Inside the open bowl of a hand pepper mill, something has to carry the spindle's upper bearing without stopping the corns. Take heights from the bowl's foot.

The bowl has a 23 mm throat from 2.5 to 10.5 mm, with two opposite keyways 8.2 mm wide and 24.1 mm across their ends. Above it is a flat ledge, 29.6 mm in diameter, at 10.5. The underside of the throat is open to a 26 mm bore, but a grinding ring fills that up to 1.5. The bearing sits at 30.9 and has a 10 mm stem, 2 mm long. Under it a 12 mm cup turns with the spindle, between 28.9 and 14.9.

Corns of 5 mm must get past. In a jam the bearing is pushed sideways with 92 N, in any direction, at a height of 34.5. The part touches food. Quantity: 1,000 a year.

An inverted U blocks only two sides of the bowl, so corns run down front and back. I laser-cut it from 1.5 mm C260 brass, which has no lead added, and bend it with 3 mm inside radii. The hole for the bearing's stem is 10.2 mm, which leaves room for solder.

Each leg is 16 mm wide and stands on the ledge. Below that an 8 mm tongue fills the keyway, and its end is spread to 9.6 mm under the throat. The spread end is 0.8 mm deep, so it stays 0.2 mm above the ring.

The width resists tipping across the U: 92 N × 24 mm over a shoulder edge 8 mm from the middle lifts each tongue with about 138 N, which the spread ends and the solder hold. Along the U the legs sway. Taken as fixed at both ends, each sees 46 N × 10.2 mm = 470 N mm, or about 160 MPa at the tongue. That needs a test.

The model, in FreeCAD:

```python
"""Bridge. Z = 0 is its upper face, 30.9 mm above the bowl's foot.

The ends of its tongues are spread to the width head once it stands in the bowl.
"""

import FreeCAD as App
import Part
from FreeCAD import Vector

BODY_H = 95
CORK_T = 1
CORK_SQUEEZE = 0.1
PLATE_T = 0.8
DOME_H = 5.4
PLATE_Z = BODY_H + CORK_T - CORK_SQUEEZE + PLATE_T
HOPPER_Z = PLATE_Z + DOME_H
THROAT_Z = 2.5
LEDGE_Z = 10.5
BRIDGE_SPAN, BRIDGE_W, BRIDGE_T, BRIDGE_R, BRIDGE_Z = 23.9, 16, 1.5, 3, 133
TONGUE_W, STAKE_W, STAKE_H = 8, 9.6, 0.8  # in keyways of the throat, and staked under it
TONGUE_L = LEDGE_Z - THROAT_Z
LEG = BRIDGE_Z - HOPPER_Z - LEDGE_Z
COLLAR_STEM_D = 10
SOLDER_GAP = 0.2  # on the diameter
head = STAKE_W
height = LEG + TONGUE_L + STAKE_H * STAKE_W / head


def arch(inset):
    span = BRIDGE_SPAN - 2 * inset
    block = Part.makeBox(
        span, BRIDGE_W, 2 * height, Vector(-span / 2, -BRIDGE_W / 2, -inset - 2 * height)
    )
    edges = [
        e for e in block.Edges
        if e.CenterOfMass.z > -inset - 0.1 and e.BoundBox.YLength > 1
    ]
    return block.makeFillet(BRIDGE_R + BRIDGE_T - inset, edges)


half = [
    (BRIDGE_W / 2, 0),
    (BRIDGE_W / 2, -LEG),
    (TONGUE_W / 2, -LEG),
    (TONGUE_W / 2, -LEG - TONGUE_L),
    (head / 2, -LEG - TONGUE_L),
    (head / 2, -height),
]
outline = half + [(-y, z) for y, z in reversed(half)]
points = [Vector(-BRIDGE_SPAN, y, z) for y, z in outline]
side = Part.Face(Part.makePolygon(points + points[:1])).extrude(Vector(2 * BRIDGE_SPAN, 0, 0))

hole = Part.makeCylinder((COLLAR_STEM_D + SOLDER_GAP) / 2, 2 * height, Vector(0, 0, -height))

result = arch(0).cut(arch(BRIDGE_T)).common(side).cut(hole).removeSplitter()
Part.show(result)
```
